A splined hub in a robot arm's joint has to be pulled tight into its side plate and kept there. I need the piece that the screws pull against.

Take the plate's outer face as zero. The hub ends 0.5 mm below it and has four M5 threads on a 30 mm circle, each in line with one of the hub's spline teeth. The spline's twelve round teeth lie between radii of 18.7 and 24.3 mm, so the plate's own teeth reach in to 18.7. The fit is 0.01 mm tight on each flank. A 12 mm rod turns in the middle at up to 320 rpm. A cover with a 49 mm bore, 28 deep, goes over everything.

The joint's torque, up to 580 N·m, passes through the spline and not through this piece. Dry under the cover. 300 a year, three for each robot.

The hub stops 0.5 mm below the plate, so a flat ring can bear on the plate's teeth and pull the hub outward. No step is needed.

I make the ring 48 mm across. It covers the plate's teeth almost to their roots and still leaves 0.5 mm inside the cover. The M5 heads reach a radius of 19.25 mm, but each stands at a gap between the plate's teeth and ends 1 mm short of the nearest two. So the ring is pulled at a radius of 15 mm, held from 18.7 mm on, and bent like a dish.

To stand that, the ring is 6 mm of C45. Four M5 screws of class 8.8, fully tightened, pull with about 28 kN. That puts 28,000 × 3.7 / 2π = 16,500 N·mm on a section through a screw hole. In a ring of 4 mm that section would have 9 × 4² / 6 = 24 mm³ and take 690 MPa, where C45 yields at about 340. At 6 mm it has 54 mm³ and takes 305 MPa. M5 x 16 screws still reach 9.5 mm into the hub.

The 19 mm bore leaves 3.5 mm round the turning rod. Four 5.5 mm holes take the screws.

With a constant thickness and clearance holes only, the laser cuts it complete from sheet. Zinc plating keeps rust off.

CAD program (FreeCAD, mm):

```python
"""Hub washer."""

import math
import FreeCAD as App
import Part
from FreeCAD import Vector

HUB_WASHER_T = 6
CLEAR = {3: 3.4, 4: 4.5, 5: 5.5, 6: 6.6, 8: 9, 10: 11}


def polar(r, angle, z=0):
    return Vector(r * math.cos(math.radians(angle)), r * math.sin(math.radians(angle)), z)


def circle(pcd, count, z=0, start=0):
    return [polar(pcd / 2, start + 360 * k / count, z) for k in range(count)]


def ring(bore, d, span):
    height = span[1] - span[0]
    base = Vector(0, 0, span[0])
    return Part.makeCylinder(d / 2, height, base).cut(Part.makeCylinder(bore / 2, height, base))


HUB_SCREWS = circle(30, 4)

washer = ring(19, 48, (0, HUB_WASHER_T))
washer = washer.cut([Part.makeCylinder(CLEAR[5] / 2, HUB_WASHER_T, p) for p in HUB_SCREWS])

result = washer
Part.show(result)
```
